- Seals and protects four leads where they leave a motor's die-cast rear cover; protection IP40.
- Datum: x = 0 at the cover's outer face, z = 0 at the stator's end face, y = 0 in the middle.
- Opening: 9.4 mm wide at the top, 8 high, top corners R3, sides flaring 3° toward z = 0, where the stator closes it. Wall 1.4 thick at z = 0, growing with the casting's draft to 1.7 at the opening's top; the recess behind it narrows from 13.6 to 12.7 wide over the same height.
- Leads: four of 1.6 mm, side by side at 1.65 pitch, centres at z = 6.3. They bend sharply forward outside.
- Inside, other parts begin 2.8 mm behind the outer face. The cover ends at z = 11.
- Up to 115 °C.
- It goes on the leads first, then into the cover along z.
- 100,000 a year.

The leads need a soft edge at 115 °C, so I mould this in EPDM.

The opening is closed by the stator, so the grommet needs no snap. It drops in along z and is trapped. A 1.6 mm groove slips over the wall, which is 1.4 thick at the stator, and follows the 3° flare. At the opening's top the wall is 1.7 and nips the groove by 0.1 mm, which the rubber takes up. Behind it a lip 1 mm thick and 12.4 wide ends 2.6 mm in, just short of the parts inside. Outside, a D-shaped flange of 12.4 x 10.5 mm, 1.5 thick, covers the opening's edges and stays below the cover's end.

One slot holds all four leads. It is 1.3 mm high against their 1.6, so the rubber grips them by about a fifth. An 8 mm dish, 1 deep, opens the outer mouth where they bend. In the mould the groove draws out along z, and a slide forms the lead passage.

The model, in CadQuery:

```python
"""Grommet. x = 0 is the bell's outer face, z = 0 the stack's rear face."""

from math import radians, tan
import cadquery as cq

DRAFT_IN = 3
EXIT_W, EXIT_H, EXIT_R = 9.4, 8, 3  # notch for the grommet
FORMER_H = 4.7
BOARD_T = 0.8
BOARD_TOP = FORMER_H + BOARD_T
LEAD_D, LEAD_PITCH = 1.6, 1.65  # 22 AWG, cross-linked polyethylene for 150 C
LEAD_LEVEL = BOARD_TOP + LEAD_D / 2  # over the stack; the board lies between the leads and the coils
GROMMET_W, GROMMET_H, GROMMET_T, GROMMET_R = 12.4, 10.5, 1.5, 0.6
GROMMET_DISH_D, GROMMET_DISH = 8, 1
GROMMET_SLOT = 1.3  # a fifth narrower than the leads
GROMMET_GROOVE, GROMMET_LIP = 1.6, 1


def notch_profile(foot_w, top_w, foot):
    """A profile from foot to EXIT_H with rounded top corners."""
    corners = [(-foot_w / 2, foot), (foot_w / 2, foot), (top_w / 2, EXIT_H), (-top_w / 2, EXIT_H)]
    return cq.Sketch().polygon(corners + corners[:1]).vertices(">Y").fillet(EXIT_R)


def exit_profile(foot):
    """The grommet's notch, seen from the side."""
    lean = (EXIT_H - foot) * tan(radians(DRAFT_IN))
    return notch_profile(EXIT_W + 2 * lean, EXIT_W, foot)


def lead_passage():
    """A dished mouth and a slot that grips the four leads side by side."""
    slot = (
        cq.Workplane("YZ")
        .workplane(offset=GROMMET_T)
        .center(0, LEAD_LEVEL)
        .slot2D(3 * LEAD_PITCH + GROMMET_SLOT, GROMMET_SLOT)
        .extrude(-(GROMMET_T + GROMMET_GROOVE + GROMMET_LIP))
    )
    dish = (
        cq.Workplane("YZ")
        .workplane(offset=GROMMET_T)
        .center(0, GROMMET_H - GROMMET_W / 2)
        .circle(GROMMET_DISH_D / 2)
        .extrude(-GROMMET_DISH)
    )
    return slot.union(dish)


flange = (
    cq.Workplane("YZ")
    .moveTo(-GROMMET_W / 2, 0)
    .lineTo(GROMMET_W / 2, 0)
    .lineTo(GROMMET_W / 2, GROMMET_H - GROMMET_W / 2)
    .threePointArc((0, GROMMET_H), (-GROMMET_W / 2, GROMMET_H - GROMMET_W / 2))
    .close()
    .extrude(GROMMET_T)
    .faces(">X")
    .edges("not <Z")
    .fillet(GROMMET_R)
)
groove = cq.Workplane("YZ").placeSketch(exit_profile(0)).extrude(-GROMMET_GROOVE)
lip = (
    cq.Workplane("YZ")
    .workplane(offset=-GROMMET_GROOVE)
    .placeSketch(notch_profile(GROMMET_W, GROMMET_W, 0))
    .extrude(-GROMMET_LIP)
)

result = flange.union(groove).union(lip).cut(lead_passage())
```
